Survey speed is held by air pressure. This probe stands on a drone's deck, picks up ram and still pressure, and also shows the status lamp.
- It stands upright on a 1 mm metal plate, round a slot 4.2 mm wide and 13.4 mm long that runs fore and aft. Datum: the slot's centre, top of the plate.
- The deck's surface is about 7 mm above the plate. A cover is lowered over the probe afterwards, through an opening 7.8 x 15.8 mm with a narrow slot ahead of it, 5.6 mm wide, to 12.6 mm forward.
- From below come two hose nipples with 3.2 mm shanks, 5 mm long, at 4.6 mm ahead of and behind the datum, and between them a 3 mm lamp.
- Ram pressure must be taken in clean air, about 10 mm above the deck.
- A satellite antenna, 28.6 mm thick, stands on the same plate, its axis 29.5 mm behind the datum and 1.5 mm to the right. It rises to 51 mm above the plate.
- Up to 30 m/s, full sun, dust.
- 1,500 a year.

One clear moulding can be probe, manifold and lamp window together. Polycarbonate is clear and tough enough for a piece that stands proud of the deck. It must be a UV-stabilised grade, as the plain one yellows and turns brittle in full sun.

The body is an upright slab with round ends, 7 x 15 mm and 22.4 mm high, which covers the plate's slot and leaves a rim for glue. Three blind bores rise from below, so a single slide forms them: 3.4 mm ones in front and behind for the nipples, and a 3.15 mm well for the lamp in the middle. About 1.3 mm of plastic parts them, and the top stays 3 mm thick.

A 4.4 mm tube points forward at 17.4 mm, 10 mm above the deck, and ends 12 mm ahead of the datum, so the cover still drops over it. A 1.5 mm hole leads from its tip into the front bore. Another runs right across the rear bore at 14.4 mm; taking still pressure from both sides evens out sideslip. These fine holes are drilled in a jig, as such thin cores would bend in the mould.

The pressure at the side holes is not truly still, though. The antenna's front is only 10.6 mm behind them and dams the air. Ahead of a long cylinder of that size the air slows there to 1 - (14.3 / 24.9)² = 0.67 of the flying speed, so the antenna alone could make the speed read a third low. The slab's own flanks speed the air up again, by an amount that no simple sum gives. Moving the holes forward wouldn't cure this: even at the tube's tip, 41.5 mm ahead of the antenna's axis, the air is slowed to 1 - (14.3 / 41.5)² = 0.88. So the holes stay, and the autopilot corrects the reading. Both errors grow with the square of the speed, as ram pressure does, so one factor would correct them at any speed. The deck adds a third error, though: it is part of a flying wing, and the suction above it helps to carry the drone's weight, which is the same slow and fast. Against the smaller ram pressure of slow flight it counts for more, and raises the reading just where a stall is near. So slow and fast flight each get a factor.

Before this probe may hold the survey speed, it must be calibrated on the drone with the antenna on: fly straight legs with and against the wind, slow and fast, compare them with the satellite speed, and set both factors in the autopilot, which blends them in between. On these flights the autopilot only records the probe's speed and doesn't steer by it, as a reading that is too high would make it slow the drone into a stall. The first few drones must agree before their factors go into all, and another antenna needs new ones.

The model, in FreeCAD:

```python
"""Pitot probe."""

import math

import FreeCAD as App
import Part
from FreeCAD import Vector

AVIONICS_FLOOR = -24
BOARD_T = 1
RECEIVER_T = 1.6
STANDOFFS = (12, 10, 25)
STACK_POST = (7, 7)
POWER_Z = AVIONICS_FLOOR + STACK_POST[1]
AUTOPILOT_Z = POWER_Z + BOARD_T + STANDOFFS[0]
RECEIVER_Z = AUTOPILOT_Z + BOARD_T + STANDOFFS[1]
PLATE_T, PLATE_Z = 1, RECEIVER_Z + RECEIVER_T + STANDOFFS[2]
AVIONICS_ROOF = PLATE_Z + PLATE_T
PITOT, PITOT_TOP, PITOT_NOSE, PITOT_PITCH = (7, 15), 57, 12, 4.6
PITOT_HEIGHT = PITOT_TOP - AVIONICS_ROOF
PITOT_TUBE, PITOT_BORE, PITOT_HOLE = 4.4, 3.4, 1.5

PITOT_MOUTH, PITOT_STATIC = PITOT_HEIGHT - 5, PITOT_HEIGHT - 8


def pitot_cores():
    """Ram pressure in front, the status lamp's well in the middle, still pressure behind."""
    height = PITOT_HEIGHT - 3
    narrowing = height * math.tan(math.radians(0.55))
    return [Part.makeCone(d / 2, d / 2 - narrowing, height, Vector(0, y, 0))
            for y, d in ((PITOT_PITCH, PITOT_BORE), (0, 3.15), (-PITOT_PITCH, PITOT_BORE))]


def nose_pin(d):
    """A round pin or hole from the front core to the tip of the nose."""
    return Part.makeCylinder(d / 2, PITOT_NOSE - PITOT_PITCH, Vector(0, PITOT_PITCH, PITOT_MOUTH), Vector(0, 1, 0))


def pitot_blank():
    r = PITOT[0] / 2
    y = PITOT[1] / 2 - r
    outline = Part.Wire([
        Part.LineSegment(Vector(r, -y, 0), Vector(r, y, 0)).toShape(),
        Part.Arc(Vector(r, y, 0), Vector(0, y + r, 0), Vector(-r, y, 0)).toShape(),
        Part.LineSegment(Vector(-r, y, 0), Vector(-r, -y, 0)).toShape(),
        Part.Arc(Vector(-r, -y, 0), Vector(0, -y - r, 0), Vector(r, -y, 0)).toShape(),
    ])
    probe = Part.Face(outline).extrude(Vector(0, 0, PITOT_HEIGHT))
    top = [e for e in probe.Edges if abs(e.CenterOfMass.z - PITOT_HEIGHT) < 1e-4]
    probe = probe.makeFillet(2.5, top)
    probe = probe.fuse(nose_pin(PITOT_TUBE)).removeSplitter()
    return probe.cut(pitot_cores())


probe = pitot_blank()
probe = probe.cut(nose_pin(PITOT_HOLE))
static = Part.makeCylinder(PITOT_HOLE / 2, 2 * PITOT[0], Vector(-PITOT[0], -PITOT_PITCH, PITOT_STATIC), Vector(1, 0, 0))
probe = probe.cut(static)  # the antenna dams the air here: the autopilot's factors correct it

result = probe.removeSplitter()
Part.show(result)
```
